A mobile robot's charging receiver needs a carrier across its nose, which also closes the receiver's open back. Datum: centre of the receiver's back plane.

- Two upright ribs, 254.7 over their outer sides, have M6 threads in those sides, 24 behind the datum, at heights -112, -21 and 75. Bumper arms bolt on over the lower two.
- The tub's wall lies 35 behind.
- Receiver: 230 × 197, with a 200 × 150 opening surrounded by a cord seal; M6 threads at 130 × 173, and feet for M5 screws at 200 × 168.
- It carries about 6 kg in all.
- 130 above and below the datum is free.
- Rain and washing; 50 a year.

The receiver's seal needs an unbroken flat face, and the ribs offer threads only in their sides. A shallow U answers both: one 304 sheet, 3.04 thick, laser-cut and bent twice. It needs no paint where the seal presses.

The flanges close over the ribs with 254.7 inside and run 31 back, which covers the screw line and stops 4 short of the wall. Six clearance holes match the ribs, and the bumper arms clamp the same flanges.

The face is 244 high, more than the receiver's 197. Four clearance holes let M6 screws pull the receiver on from behind, into the space ahead of the wall. Its feet are screwed from the front, into M5 threads cut straight in the sheet. All eight holes lie outside the 200 × 150 opening and its seal.

The part in CadQuery (millimetres):

```python
"""Front plate."""

import cadquery as cq

SHEET = 3.04
CLEAR = {3: 3.4, 4: 4.5, 5: 5.5, 6: 6.6, 8: 9, 10: 11}  # clearance holes, ISO 273
RIB_X = 121
RIB_W = 12.7
RIB_HOLE_Y = -377
RIB_HOLES_Z = (148, 239, 335)
FRONT_Y, FRONT_Z, FRONT_BACK = -401, (138, 382), -370
FRONT_X = RIB_X + RIB_W / 2 + SHEET
RECEIVER_Z = 260
RECEIVER_PITCH = (130, 173)
RECEIVER_FEET = (200, 168)

low, back = FRONT_Z[0] - RECEIVER_Z, FRONT_BACK - FRONT_Y
height = FRONT_Z[1] - FRONT_Z[0]

inside = (
    cq.Workplane("XY", origin=(0, SHEET, low))
    .box(2 * (FRONT_X - SHEET), back - SHEET, height, centered=(True, False, False))
    .edges("|Z and <Y")
    .fillet(SHEET)
)
rib_holes = (
    cq.Workplane("YZ")
    .pushPoints([(RIB_HOLE_Y - FRONT_Y, z - RECEIVER_Z) for z in RIB_HOLES_Z])
    .circle(CLEAR[6] / 2)
    .extrude(FRONT_X, both=True)
)
receiver_holes = cq.Workplane("XZ").rarray(*RECEIVER_PITCH, 2, 2).circle(CLEAR[6] / 2).extrude(-SHEET)
feet_holes = cq.Workplane("XZ").rarray(*RECEIVER_FEET, 2, 2).circle(5 / 2).extrude(-SHEET)

plate = (
    cq.Workplane("XY", origin=(0, 0, low))
    .box(2 * FRONT_X, back, height, centered=(True, False, False))
    .edges("|Z and <Y")
    .fillet(2 * SHEET)
    .cut(inside)
    .cut(rib_holes)
    .cut(receiver_holes)
    .cut(feet_holes)
)

result = plate
```
